- Carries the left axles and gears of a tracked pool robot. Datum: front axle centre; y rearward, z up, x outward from the robot's middle, in mm.
- Hull: face x 105; spigots 7.5 across to x 113 at (y, z) −12, 36; 70, 21; 70, −20; 274, 21; 274, −18.
- Above z 39 the hull overhangs to x 125, from y 9 to 312, hollowed to radius 66 round the front axle.
- Front axle: 9.8, fixed: pressed in from the hull's side, knurled to 10.08 as far as x 135, with a collar 13 across and 2 thick at x 105; wheel from x 136.4. Rear axle: turns at (340, 0) in two 14 × 10 bushes; wheel's web from x 158.3, its rim, 28.6 in inner radius, from x 140.
- The track loads each axle with up to 145 N at x 164.5.
- The front wheel's ring gear, radius 60, fills x 125 to 140.
- Pinion bush 18 × 10 at (42.7, 11.5), in line with the motor's 20 mm boss, which ends at x 108. Brush-gear bush 14 × 10 at (−20.9, −34.7). Gears start at x 124.
- Side cover screws: (101, ±18), (254, 0), at x 160.
- Chlorinated water; 20,000 a year.

The track pulls well outboard of the hull, so the axle bosses reach out as far as the wheels allow, to x 136 and 156. At the front boss 145 N then has a lever of 28.5 mm, or 4.1 N m.

Ribs 2.2 mm thick, six in front and five at the rear, lead that into the outer wall. I expect a tilt of 0.5° in front and 0.75° at the rear under 100 N, so 0.7° and 1.1° under 145 N, to be tested.

The body is a tray of ABS, open outboard, with 2.5 mm walls and a 3 mm floor on the hull. Its round drum, 65 mm in radius, covers the ring gear with nearly 2 mm to spare.

The motor's boss enters a 20.2 mm bore and lines the pinion's bush up with the shaft. Every boss and bore runs along x, so two mould halves are enough.

The part in build123d (millimetres):

```python
"""Left gear housing. From the front axle's centre in the robot's middle, x points rearward, y down and z outward.
The right housing is drawn first, with y up, and then mirrored."""

import math
from functools import cache
from build123d import *

WALL = 2.5
DRAFT = 1.0
DEEP_DRAFT = 0.6
WHEELBASE = 340
PILOT = 2.8
CLEAR = 3.9
BOSS = 7.5
TUB_X = 105
HOUSING_X = 139
DRUM_R, TAIL_R, TAIL_LIFT, BAR_TOP, BAR_BOTTOM = 65, 41, 5, 36, (-57, -32)
GUSSETS = [(321, 48), (332, 53)]  # y and top of the ribs on a housing's tail
BRUSH_ANGLE = 239  # of its axis round the front axle, from the rear upward
MODULE = 1.5
RING_TEETH = 72
PINION_TEETH = 13
BRUSH_TEETH = 18
PINION_ANGLE = 15
GEAR_X = (124, 139)
AXLE_D = 9.8
COLLAR_D = 13
COLLAR_T = 2
AXLE_BOSS_X = 136
REAR_BOSS_X = 156
AXLE_SEAT = 9
BUSH_OD = 14
BUSH_L = 10
BUSH_FLANGE = 18
BUSH_LIP = 1.5
PINION_BUSH = (14, 18, 22)
HOUSING_SCREWS, SPIGOT_X = [(-12, 36), (70, 21), (70, -20), (274, 21), (274, -18)], 113
COVER_POSTS, POST_X = [(101, 18), (101, -18), (254, 0)], 160
FRONT_RIBS, FRONT_RIDGE = (40, 80, 145, 190, 280, 315), [(26, AXLE_BOSS_X - 1), (50, GEAR_X[0] - 1)]
REAR_RIBS, REAR_RIDGE = (0, 90, 128, 232, 270), [(9, REAR_BOSS_X - 7), (22, HOUSING_X - 2)]
AXLE_RIB_T, AXLE_RIB_SPAN = 2.2, (7.5, 100)
SEAL_D = 16
SEAL_BOSS = 20
DRIVE_BOSS_X = 108


def tan(degrees):
    return math.tan(math.radians(degrees))


def polar(radius, degrees):
    return radius * math.cos(math.radians(degrees)), radius * math.sin(math.radians(degrees))


PINION_AT = polar(MODULE * (RING_TEETH - PINION_TEETH) / 2, PINION_ANGLE)
BRUSH_AT = polar(MODULE * (RING_TEETH - BRUSH_TEETH) / 2, BRUSH_ANGLE)


def polygon(points, z=0.0, radius=0.0):
    """A closed outline at height z, with rounded corners."""
    wire = Wire.make_polygon([(x, y, z) for x, y in points])
    return wire.fillet_2d(radius, wire.vertices()) if radius else wire


def inset(points, by):
    """A counter-clockwise polygon with every side moved inward."""
    moved = []
    for a, b, c in zip(points[-1:] + points[:-1], points, points[1:] + points[:1]):
        u, v = Vector(b[0] - a[0], b[1] - a[1]).normalized(), Vector(c[0] - b[0], c[1] - b[1]).normalized()
        way = Vector(-u.Y - v.Y, u.X + v.X) * (by / (1 + u.dot(v)))
        moved.append((b[0] + way.X, b[1] + way.Y, *b[2:]))
    return moved


def rectangle(x0, x1, y0, y1):
    return [(x0, y0), (x1, y0), (x1, y1), (x0, y1)]


def centred(x, y, width, length):
    return rectangle(x - width / 2, x + width / 2, y - length / 2, y + length / 2)


def prism(points, z0, z1, draft=0.0, radius=0.0):
    """A polygon at z0 drawn to z1, narrowing by the draft on the way."""
    less = abs(z1 - z0) * tan(draft)
    if not draft:
        return Solid.extrude(Face(polygon(points, z0, radius)), (0, 0, z1 - z0))
    return Solid.make_loft([polygon(points, z0, radius), polygon(inset(points, less), z1, radius and max(radius - less, 0.3))], ruled=True)


def pin(d, z0, z1, draft=0.0, at=(0, 0)):
    """A round of diameter d at z0 drawn to z1, narrowing by the draft on the way."""
    plane = Plane((*at, z0), x_dir=(0.6, 0.8, 0), z_dir=(0, 0, z1 - z0))
    if not draft:
        return Solid.make_cylinder(d / 2, abs(z1 - z0), plane)
    return Solid.make_cone(d / 2, d / 2 - abs(z1 - z0) * tan(draft), abs(z1 - z0), plane)


def pilot(d, mouth, end, at):
    """The cored hole for a thread-forming screw."""
    return pin(d, mouth, end, DEEP_DRAFT, at)


def across(points, x0=-220, x1=220):
    """A side view (y, z) drawn across the body from x0 to x1."""
    return Solid.extrude(Face(Wire.make_polygon([(x0, y, z) for y, z in points])), (x1 - x0, 0, 0))


@cache
def housing_body(wall=0.0):
    """Drum, bar and tail of a gear housing in the side view; with a wall, the room in them."""
    z0, z1 = HOUSING_X + wall, TUB_X + 1.2 * wall
    drum = pin(2 * (DRUM_R - wall), z0, z1, 2.5)
    tail = pin(2 * (TAIL_R - wall), z0, z1, 2.5, (WHEELBASE, TAIL_LIFT))
    bar = prism(inset([(0, BAR_BOTTOM[0]), (WHEELBASE, BAR_BOTTOM[1]), (WHEELBASE, BAR_TOP), (0, BAR_TOP)], wall), z0, z1, 2.5)
    return drum.fuse(tail, bar)


def post_room(at):
    """The hollow of a post for the side cover, from the housing's inner face."""
    return pin(5.5, POST_X - 14, TUB_X - 1, -DRAFT, at)


def spigot_cup(at, wall=0.0):
    return pin(BOSS + 0.3 + 1.6 * wall, SPIGOT_X + wall, TUB_X - 1 + 0.8 * wall, -DRAFT, at)


def bush_seat(mouth, way, at=(0, 0), d=BUSH_OD):
    """A drafted lead-in, and behind it the straight bore that grips a bush. The rear axle's collar, a gear or the rear wheel shuts each flange in."""
    return pin(d + 0.35, mouth, mouth + way * BUSH_L / 2, 1.5, at).fuse(pin(d, mouth, mouth + way * (BUSH_L + 0.3), at=at))


def gusset(y, top, more=0.0):
    """A rib on a housing's tail; with more, the room outboard of its ridge."""
    rim = TAIL_LIFT + math.sqrt(TAIL_R**2 - (y - WHEELBASE) ** 2)
    ridge = [(top, TUB_X + 11), (rim + 0.7, TUB_X + 20), (rim - 0.3, HOUSING_X - 0.2)]
    outline = [(top, HOUSING_X + more), *ridge, (rim - 0.3, HOUSING_X + more)] if more else [(rim - 4, TUB_X + 3), (top - 0.2, TUB_X + 5), *ridge, (rim - 4, HOUSING_X - 0.2)]
    return across(outline, y - 2, y + 2) & prism(rectangle(y - 1.15, y + 1.15, 0, 2 * top), HOUSING_X + 2, TUB_X, DEEP_DRAFT)


def axle_ribs(centre, angles, ridge, floor):
    """Ribs round an axle's boss that end in the housing's wall."""
    (start, end), top, low = AXLE_RIB_SPAN, ridge[0][1], ridge[-1][1]
    rib = across([(start, floor), (end, floor), (end, low), *ridge[::-1], (start, top)], -AXLE_RIB_T, AXLE_RIB_T) & prism(centred(0, end / 2, AXLE_RIB_T, end), floor, top + 1, DEEP_DRAFT)
    return [Pos(*centre) * Rot(0, 0, angle - 90) * rib & housing_body(WALL / 2) for angle in angles]


GEAR_BUSH_X = GEAR_X[0] - 0.5 - BUSH_LIP


def make_right_gear_housing():
    floor, rear = TUB_X + 1.5, (WHEELBASE, 0)
    with BuildPart() as housing:
        add(housing_body())
        add([gusset(y, top) for y, top in GUSSETS])
        add(housing_body(WALL), mode=Mode.SUBTRACT)
        # Bosses for the axles, the brush gear and the pinion, with ribs
        add([pin(16.5, AXLE_BOSS_X, floor, -DEEP_DRAFT), pin(18.5, REAR_BOSS_X, floor, -DEEP_DRAFT, rear), pin(19, GEAR_BUSH_X, floor, -DRAFT, BRUSH_AT), pin(PINION_BUSH[1] + 2 * WALL, GEAR_BUSH_X, floor, -2 * DRAFT, PINION_AT)])
        add(axle_ribs((0, 0), FRONT_RIBS, FRONT_RIDGE, floor) + axle_ribs(rear, REAR_RIBS, REAR_RIDGE, floor))
        add([spigot_cup(p, WALL) for p in HOUSING_SCREWS])
        add([pin(10, POST_X - 11.5, floor, -DRAFT, p).fuse(pin(BOSS, POST_X, POST_X - 12, -DRAFT, p)) for p in COVER_POSTS])
        # Bores
        add([pin(AXLE_D + 0.2, TUB_X, AXLE_BOSS_X), pin(AXLE_D + 1.2, TUB_X, AXLE_BOSS_X - AXLE_SEAT, DRAFT), pin(COLLAR_D, TUB_X, TUB_X + COLLAR_T)], mode=Mode.SUBTRACT)
        add([bush_seat(GEAR_BUSH_X, -1, BRUSH_AT), pin(12.5, TUB_X, GEAR_BUSH_X, DRAFT, BRUSH_AT)], mode=Mode.SUBTRACT)
        # The motor's boss is the pilot that lines the pinion's bush up with the shaft
        add([bush_seat(GEAR_BUSH_X, -1, PINION_AT, PINION_BUSH[1]), pin(SEAL_D + 1, TUB_X, GEAR_BUSH_X, at=PINION_AT), pin(SEAL_BOSS + 0.2, TUB_X, DRIVE_BOSS_X + 0.5, at=PINION_AT)], mode=Mode.SUBTRACT)
        add([pin(BUSH_FLANGE + 0.4, TUB_X, TUB_X + BUSH_LIP, at=rear), bush_seat(TUB_X + BUSH_LIP, 1, rear), bush_seat(REAR_BOSS_X, -1, rear), pin(13, TUB_X, REAR_BOSS_X, DEEP_DRAFT, rear)], mode=Mode.SUBTRACT)
        add([cut for p in HOUSING_SCREWS for cut in (spigot_cup(p), pin(CLEAR, TUB_X, SPIGOT_X + 4, at=p))], mode=Mode.SUBTRACT)
        add([cut for p in COVER_POSTS for cut in (post_room(p), pilot(PILOT, POST_X, POST_X - 15, p))], mode=Mode.SUBTRACT)
    return housing.part


with BuildPart() as housing:
    add(make_right_gear_housing())
    mirror(about=Plane.XZ, mode=Mode.REPLACE)

result = housing.part
```
